- Job: the rear wall of a sheet-metal box for the welding supply, and its mounting on the side of a robot's base.
- Datum: the box's lower rear corner, x forward and z up, on the base's side face.
- Box: its walls, lid and floor meet this part round an outline of 165 x 126 mm. The seam must be tight against dripping water.
- Base: M6 threads at x 35 and 90, z 31 and z 140. Above z 136 its face ends at x 110.
- Cables enter the base at x 126, z 34, through a grommet made for a 35 mm hole in 3 mm sheet.
- Access: a window in the box's front reaches the lower threads.
- Load: the box, about 3 kg, stands out 94 mm; cables tug at it.
- 1500 a year.

The grommet asks for 3 mm sheet, and that also suits a seam weld to the box's walls, so the part is flat 3 mm S235, cut by laser.

The lower 126 mm is the box's own outline. The upper threads lie 14 mm above the lid, so I let the sheet run on as a tab, 28 mm high. It is 110 mm wide, because the base's face ends there. Two screws are then reached from outside over the lid and two through the window, and none pierces the lid.

The rows are 109 mm apart. The box's 30 N at about 50 mm out is 1.5 N m, so the upper row is pulled by some 14 N, and the cables' tug matters more.

All four holes are 6.6 mm. The two inside the box and the grommet's hole open only toward the base, where liquid sealant under the sheet closes the joint.

The part in build123d (millimetres):

```python
"""Weld box back. Seam-welded to the walls like lid and floor. It lies on the base in liquid sealant.
The brief's datum lies at x -490, y 125, z 44 here; x is forward, z up, and y points away from the base."""

import math
from build123d import *

X, Y, Z = Vector(1, 0, 0), Vector(0, 1, 0), Vector(0, 0, 1)
CUT = Mode.SUBTRACT
DRAFT = 1
CORE_DRAFT = 1.5
CLEAR = {3: 3.4, 4: 4.5, 5: 5.5, 6: 6.6, 8: 9, 10: 11, 12: 13.5, 16: 17.5, 20: 22}
TOWER_FRONT = -380
TOWER_HALF = 125
PANEL_SHEET = 3
GROMMET = (28, 35, 42, 3)
WELD_BOX = dict(x=(-490, -325), y=(TOWER_HALF, 219), z=(44, 170))
FEATURES = []  # blanks, holes, seats and bends as they are modelled, for the machine programs


def note(kind, **sizes):
    FEATURES.append(dict(kind=kind, **sizes))


def across(axis, level):
    """The sketch plane square to an axis: (y, z) across X, (x, z) across Y, (x, y) across Z."""
    return Plane.YZ.offset(level) if axis == X else Plane.XZ.offset(-level) if axis == Y else Plane.XY.offset(level)


def stand(point, way, turn=0, toward=None):
    """The place of a piece whose z points along way and whose x is turned from upright."""
    toward = toward or (X if abs(way.Z) > 0.9 else Z)
    return Plane(Vector(point), x_dir=toward, z_dir=way).location * Rot(0, 0, turn)


def corners(points):
    """Each corner (u, v, size) of a closed outline as one point, a chamfer's two (size < 0) or an arc's three (size > 0)."""
    found = []
    for k, point in enumerate(points):
        here, size = Vector(*point[:2]), point[2] if len(point) > 2 else 0
        back, on = ((Vector(*points[j % len(points)][:2]) - here).normalized() for j in (k - 1, k + 1))
        half = math.radians(back.get_angle(on)) / 2
        if size > 0:
            leg = size / math.tan(half)
            found.append([here + back * leg, here + (back + on).normalized() * (size / math.sin(half) - size), here + on * leg])
        else:
            found.append([here - back * size, here - on * size] if size else [here])
    return found


def anticlockwise(points):
    return points[::-1] if sum(a[0] * b[1] - a[1] * b[0] for a, b in zip(points, points[1:] + points[:1])) < 0 else points


def outline(points):
    """A face from corners (u, v), (u, v, radius) or (u, v, -chamfer)."""
    found, edges = corners(anticlockwise(points)), []
    for corner, following in zip(found, found[1:] + found[:1]):
        if len(corner) > 1:
            edges.append(Edge.make_three_point_arc(*corner) if len(corner) == 3 else Edge.make_line(*corner))
        if (following[0] - corner[-1]).length > 1e-6:
            edges.append(Edge.make_line(corner[-1], following[0]))
    return Face(Wire(edges))


def leaning(points, k, level, angle=DRAFT, square=()):
    """An outline whose walls along coordinate k lean inward, away from a parting at level. Walls that stand at one of square stay as they are."""
    points, found, sense = [list(point) for point in anticlockwise(points)], [], 1 - 2 * k
    for a, b in zip(points, points[1:] + points[:1]):
        found.append(a)
        wall, (low, high) = a[1 - k], sorted((a[k], b[k]))
        if wall == b[1 - k] and wall not in square and high - low > sum(map(abs, a[2:] + b[2:])) + 1:
            crest, inward = min(max(level, low), high), math.copysign(math.tan(math.radians(angle)), sense * (b[k] - a[k]))
            found += [[crest, wall][::sense]] * (low < crest < high)
            for point in (a, b):
                point[1 - k] += inward * abs(point[k] - crest)
    return found


def drafted(solid, pull, level, angle, is_wall):
    """The solid's halves on both sides of the parting, with their walls leaning inward."""
    box, halves = solid.bounding_box(), []
    low, high = box.min.dot(pull), box.max.dot(pull)
    crest = min(max(level, low), high)
    for half in solid.split(Plane(pull * crest, z_dir=pull), Keep.BOTH) if low + 0.01 < crest < high - 0.01 else [solid]:
        away, walls = pull if half.center().dot(pull) > crest else -pull, [face for face in half.faces() if is_wall(face)]
        halves.append(half.draft(walls, Plane(pull * crest, z_dir=away), angle) if walls else half)
    return halves


def prism(axis, shape, start, end, edge=(0, 0), mode=Mode.ADD, parted=None, square=()):
    """Extrudes corners or a sketch along an axis; edge gives the radii round its start and its end.
    In a casting it narrows away from parted, a pull and a level, except for the faces that stand at one of square."""
    angle, is_end = CORE_DRAFT if mode == CUT else DRAFT, lambda face: abs(face.normal_at().dot(axis)) > 0.99
    if parted and parted[0] != axis:
        shape = leaning(shape, [other for other in (X, Y, Z) if other != axis].index(parted[0]), parted[1], angle, square)
    solid = Solid.extrude(across(axis, start) * (outline(shape) if isinstance(shape, list) else shape.face()), axis * (end - start))
    is_wall = lambda face: not is_end(face) if parted[0] == axis else is_end(face) and round(face.center().dot(axis), 3) not in square
    halves = drafted(solid, *parted, angle, is_wall) if parted else [solid]
    for radius, out in zip(edge, (axis * (start - end), axis * (end - start))):
        for k, half in enumerate(halves if radius else ()):
            rim, = (face.edges() for face in half.faces() if is_end(face) and face.normal_at().dot(out) > 0)
            if rim := [e for e in rim if len(halves) < 2 or abs((e @ 0.5).dot(parted[0]) - parted[1]) > 1e-4]:
                halves[k] = half.fillet(radius, rim)
    return add(halves[0].fuse(halves[1]) if halves[1:] else halves[0], mode=mode)


def boss(points, way, d, height, edge=0, mode=Mode.ADD, draft=0):
    """Round bosses that rise from points along way."""
    solid = Solid.revolve(Plane.XZ * outline([(0, 0), (d / 2, 0), (d / 2 - height * math.tan(math.radians(draft)), height, edge), (0, height)]), 360, Axis.Z)
    add([stand(point, way) * solid for point in points], mode=mode)


def drill(points, way, d, depth, through=True, fit=False, seat=None):
    """Holes from points along way. A fit is reamed; seat is a counterbore (d, height) whose floor lies at the point."""
    points = [Vector(p) for p in points]
    note("hole", points=points, way=way, d=d, depth=depth, through=through, fit=fit, seat=seat, tap=0)
    boss(points, way, d, depth, mode=CUT)
    if seat:
        boss(points, -way, *seat, mode=CUT)


WELD_BOX_HOLES = [Vector(x, TOWER_HALF, z) for x in (-455, -400) for z in (75, WELD_BOX["z"][1] + 14)]
WELD_PASSAGE = Vector(-364, TOWER_HALF, 78)

(x0, x1), (y0, _), (z0, z1) = WELD_BOX.values()
with BuildPart() as back:
    prism(Y, [(x0, z0), (x1, z0), (x1, z1), (TOWER_FRONT, z1), (TOWER_FRONT, z1 + 28, 3), (x0, z1 + 28, 3)], y0, y0 + PANEL_SHEET)
    drill(WELD_BOX_HOLES, Y, CLEAR[6], PANEL_SHEET)
    drill([WELD_PASSAGE], Y, GROMMET[1], PANEL_SHEET)

result = back.part
```
